Small one: the pivot for the trigger in a keg coupler's lever. At the pin the lever's two arms are 24.8 mm apart inside and 32 mm outside, measured symmetrically about the middle, with 6 mm holes in line. Each hole has a 90° countersink, 6.8 mm across at the outer face. Between the arms the trigger turns on the pin in a 6.2 mm hole, through 19°. It is hollow, and bears on the pin only with its two side walls, each 2 mm thick and about 0.9 mm from an arm. A latch slides past in a slot 6.3 mm wide and doesn't touch it. When someone squeezes hard, the pin sees about 200 N across it. Nothing may stand out from the arms, as a hand goes there. It never has to come out for cleaning, but it does get wet. 20,000 a year, fitted by one person at a bench.

The load is light: 200 N over two sections of 5.94 mm is under 4 MPa in shear. Bending asks more: each wall of the trigger puts 100 N on the pin, about 3.7 mm from the middle of an arm, and 370 N mm on a 5.94 mm shank is 18 MPa. Acetal yields at 60 to 70 MPa. That allows acetal, which doesn't rust and lets the trigger turn without grease.

Since the pin can stay in for good, it needs no clip or thread. It is turned from rod with one countersunk head, pushed through both arms, and its plain end is then formed with heat into the other countersink. The part shown is the fitted state, with a head at each end. Both heads are 6.8 mm across and finish flush at 32 mm over the arms, so the hand feels no edge. The shank has 0.06 mm of play in the lever's holes, which lets it slide in by hand before staking.

CAD program (FreeCAD, mm):

```python
"""Trigger pin. One countersunk head is turned; the other is hot-staked after fitting."""

import FreeCAD as App
import Part
from FreeCAD import Vector

FORK_OUT = 16
PIVOT_HEAD = 6.8
PIVOT_D = 6  # holes in the lever; the shank is 0.06 thinner
PIVOT_END = [(PIVOT_D / 2 - 0.03, FORK_OUT - (PIVOT_HEAD - PIVOT_D) / 2 - 0.03), (PIVOT_HEAD / 2, FORK_OUT), (0, FORK_OUT)]
points = [*PIVOT_END, *((r, -z) for r, z in PIVOT_END[::-1])]

profile = Part.makePolygon([Vector(r, 0, z) for r, z in [*points, points[0]]])
result = Part.Face(profile).revolve(Vector(0, 0, 0), Vector(0, 0, 1), 360)
Part.show(result)
```
